Protect the resolver on the back of a servo motor from dust and fingers, and let its lead out downward. Heights are from the motor's rear face, which is 56.4 mm square; x and y are from the shaft's axis.

The resolver's seat is 36.2 mm across and 7.3 high. The shaft's end turns inside it and reaches 12.5 mm. Terminals point down at 17.5 mm radius, and their wires join a 5.5 mm lead that leaves at height 5.5 through a rubber bush. The bush has an 8.9 mm neck, to be squeezed in an 8.4 mm notch, and a lip on each side of the wall, and goes on before the cover. M2 threads are ready at ±19, ±10.5. Keep clear of four screw heads, 5.5 mm across, at ±16.5, ±25. The motor's rear gets hot. 3,000 a year.

The part is a thin cover on a warm motor, so I mould it in PBT-GF30, which keeps its shape in heat. Walls are 1.6 mm, and 1.4 mm behind the screws' flutes, with 1 degree of draft.

The round body is 41 mm across and 20 high, well clear of the shaft's end. A hood 20 mm wide reaches down to 27.5 mm from the axis and gives the wires room to gather into the lead. It passes between the lower screw heads with 3.7 mm on each side.

The bush's notch is a U that opens toward the motor. The cap so slides over the bush from behind and traps it against the motor's face, and the mould needs no slide. Pads 7.5 mm high carry the four M2 screws, and flutes in the body above them make way for heads and driver. A dimple sinks the gate's mark in the middle of the top.

CAD program (FreeCAD, mm):

```python
"""Sensor cap."""

import math

import FreeCAD as App
import Part
from FreeCAD import Vector

SHEET, STATOR_SHEETS = 0.5, 62
STACK = SHEET * STATOR_SHEETS             # the motor's stack of sheets; RESOLVER_Z and CAP_Z (the motor's rear face) are from its front face
RESOLVER_Z = 47
DRAFT = 1
BELL_L = 12.5
RESOLVER_T = 4
CAP_D, CAP_H, CAP_EDGE_R = 41, 20, 3.5
CAP_WALL = 1.6
DIMPLE_D, GATE_D = 4, 1.8
HOOD_W, HOOD_R = 20, 27.5
PAD_L, PAD_W, PAD_H = 42.6, 25.4, 7.5
CAP_X, CAP_Y, CAP_HOLE = 19, 10.5, 2.3
CAP_SCREWS = [(x, y) for y in (CAP_Y, -CAP_Y) for x in (-CAP_X, CAP_X)]
CAP_Z = STACK + BELL_L
BUSH_W = 8.4
BUSH_Z = RESOLVER_Z + RESOLVER_T / 2 - CAP_Z


def ring(outer, bore, width):
    return Part.makeCylinder(outer / 2, width).cut(Part.makeCylinder(bore / 2, width))


def cap_outline(inset, z):
    """The round plan with the hood, its corners rounded, drawn inset at height z."""
    r = CAP_D / 2 - inset
    w = HOOD_W / 2 - inset
    low = inset - HOOD_R
    neck = 1 + inset                      # radius between the round and the hood
    corner = CAP_EDGE_R + 0.6 - inset
    k = corner * (1 - math.sqrt(0.5))

    # centre of the neck's arc, its end on the round and its middle
    cx = w + neck
    cy = -math.sqrt((r + neck) ** 2 - cx ** 2)
    tx, ty = cx * r / (r + neck), cy * r / (r + neck)
    mid = (math.atan2(-cy, -cx) + math.pi) / 2
    mx, my = cx + neck * math.cos(mid), cy + neck * math.sin(mid)

    runs = [
        [(tx, ty), (0, r), (-tx, ty)],
        [(-tx, ty), (-mx, my), (-w, cy)],
        [(-w, cy), (-w, low + corner)],
        [(-w, low + corner), (-w + k, low + k), (-w + corner, low)],
        [(-w + corner, low), (w - corner, low)],
        [(w - corner, low), (w - k, low + k), (w, low + corner)],
        [(w, low + corner), (w, cy)],
        [(w, cy), (mx, my), (tx, ty)],
    ]
    edges = []
    for run in runs:
        points = [Vector(x, y, z) for x, y in run]
        curve = Part.Arc(*points) if len(points) == 3 else Part.LineSegment(*points)
        edges.append(curve.toShape())
    return Part.Wire(edges)


def pad_outline(inset, z):
    """The pad's rounded rectangle, drawn inset at height z."""
    x, y = PAD_L / 2 - 2.1, PAD_W / 2 - 2.1
    centres = [(x, y), (-x, y), (-x, -y), (x, -y)]
    arcs = [Part.makeCircle(2.1 - inset, Vector(cx, cy, z), Vector(0, 0, 1), 90 * i, 90 * i + 90)
            for i, (cx, cy) in enumerate(centres)]
    edges = []
    for arc, following in zip(arcs, arcs[1:] + arcs[:1]):
        edges += [arc, Part.makeLine(arc.Vertexes[-1].Point, following.Vertexes[0].Point)]
    return Part.Wire(edges)


def cap_body(wall=0.0):
    """The cap's round body with the hood over the lead; with a wall, the room inside it."""
    height = CAP_H - wall
    draft = height * math.tan(math.radians(DRAFT))
    body = Part.makeLoft([cap_outline(wall, 0), cap_outline(wall + draft, height)], True, True)
    top = [e for e in body.Edges if e.CenterOfMass.z > height - 0.01]
    return body.makeFillet(CAP_EDGE_R - wall, top)


def bush_outline(y, depth):
    """The signal bush's notch: a U that opens toward the motor's rear face, z = 0."""
    bush = Part.makeCylinder(BUSH_W / 2, depth, Vector(0, y, BUSH_Z), Vector(0, -1, 0))
    mouth = Part.Face(Part.makePolygon([
        Vector(-BUSH_W / 2 - 0.4, y, 0),
        Vector(BUSH_W / 2 + 0.4, y, 0),
        Vector(BUSH_W / 2, y, BUSH_Z + 0.2),
        Vector(-BUSH_W / 2, y, BUSH_Z + 0.2),
        Vector(-BUSH_W / 2 - 0.4, y, 0),
    ]))
    return bush.fuse(mouth.extrude(Vector(0, -depth, 0)))


def cap_skin():
    """The cap's outside, before it is hollowed."""
    skin = cap_body()
    for x, y in CAP_SCREWS:               # flutes for the screw heads
        skin = skin.cut(Part.makeCone(2.2, 2.45, CAP_H - PAD_H, Vector(x, y, PAD_H)))
    draft = PAD_H * math.tan(math.radians(DRAFT))
    pad = Part.makeLoft([pad_outline(0, 0), pad_outline(draft, PAD_H)], True, True)
    skin = skin.fuse(pad).removeSplitter()
    # the gate's dimple
    return skin.cut(ring(DIMPLE_D, GATE_D, 1).translated(Vector(0, 0, CAP_H - 0.3)))


room = cap_body(CAP_WALL)
for x, y in CAP_SCREWS:
    room = room.cut(Part.makeCone(3.5, 3.85, CAP_H, Vector(x, y, 0)))

cap = cap_skin().cut(room)
cap = cap.cut(bush_outline(-(HOOD_R - 4), 5))
for x, y in CAP_SCREWS:
    cap = cap.cut(Part.makeCone(CAP_HOLE / 2 + 0.08, CAP_HOLE / 2 - 0.02, PAD_H, Vector(x, y, 0)))

result = cap.removeSplitter()
Part.show(result)
```
